A welding torch is held to a robot arm between two half clamps, and this is the removable one. From the torch's axis at the middle of its grip, the grip is 32 mm across and 32 mm long between shoulders of 52 and 46 mm, and the fixed half has four M5 threads at 42 mm across and 16 mm along; its face stops 0.5 mm short of the axis. An operator drags the arm by the torch with up to 150 N at the wire tip, 0.25 m away, and changes torches with a hex key. The cart needs one, so 300 are made a year.

Dragging puts 150 N x 0.25 m = 38 N·m on the clamp. Levering about the clamp's edge, the far pair of screws takes about 700 N each and the near pair 230 N. M5 screws hold that easily, so the wall over the torch decides the size.

That wall is 12 mm thick and 31.7 mm long, with 31.7 x 12² / 6 = 761 mm³. Tightened to 800 N each, so that none lets go, the four screws bend it with 3,200 N x 42 mm / 4 = 33.6 N·m, or 44 MPa. 6061-T6 yields at about 275 MPa, so 6 mm would do for that, at 177 MPa. But a plain hex key tightens much harder: by hand it easily puts 3 N·m on an M5 screw, which is 3 N·m / (0.2 x 5 mm) = 3,000 N. A 6 mm wall would then see 662 MPa and stay bent. This one sees 166 MPa, and yields only at about 5,000 N a screw, or 5 N·m, so the operator needs no torque key. The block is milled from bar.

It is 54 mm wide, which leaves metal outside the screws, and 31.7 mm long to fit the grip between its shoulders with 0.3 mm of play. At 32 mm it would have none, and a cap or grip that is a tenth out wouldn't go together. The fixed half lies in the same grip, so its designer is asked for 31.7 mm too. The cap's face also stops 0.5 mm short of the axis. The 1 mm gap between the halves makes the screws squeeze the torch, not each other's faces. Counterbores of 9.5 x 12 mm take the heads and let M5 x 25 screws reach 8.5 mm into the fixed half, and the two outer edges along the torch have 4 mm bevels. These cut into the counterbores, and at a depth of 6 mm would leave the heads 0.5 mm proud on that side. At 12 mm the heads are sunk whole.

CAD program (CadQuery, mm):

```python
"""Clamp cap."""

import cadquery as cq

CLEAR = {2.5: 2.9, 3: 3.4, 4: 4.5, 5: 5.5, 6: 6.6, 8: 9}
TORCH_GRIP = 32
CLAMP_L = 31.7  # the grip is 32 between its shoulders
CLAMP_W = 54
CLAMP_CAP = 28  # leaves a 12 mm wall over the torch, for a plain hex key
CLAMP_SLIT = 1
CLAMP_SCREWS = (42, 16)
CLAMP_BORE = (9.5, 12)  # for M5 x 25 screws
CLAMP_BEVEL = 4


def clamp_half(height):
    """The torch's axis is Y; the half lies below it."""
    torch = cq.Workplane("XZ").circle(TORCH_GRIP / 2).extrude(CLAMP_L / 2, both=True)
    return (
        cq.Workplane("XY", origin=(0, 0, -height))
        .box(CLAMP_W, CLAMP_L, height - CLAMP_SLIT / 2, centered=(True, True, False))
        .cut(torch)
    )


cap = (
    clamp_half(CLAMP_CAP)
    .edges("|Y and <Z")
    .chamfer(CLAMP_BEVEL)
    .faces("<Z")
    .workplane(origin=(0, 0, -CLAMP_CAP))
    .rarray(*CLAMP_SCREWS, 2, 2)
    .cboreHole(CLEAR[5], *CLAMP_BORE)
)

result = cap
```
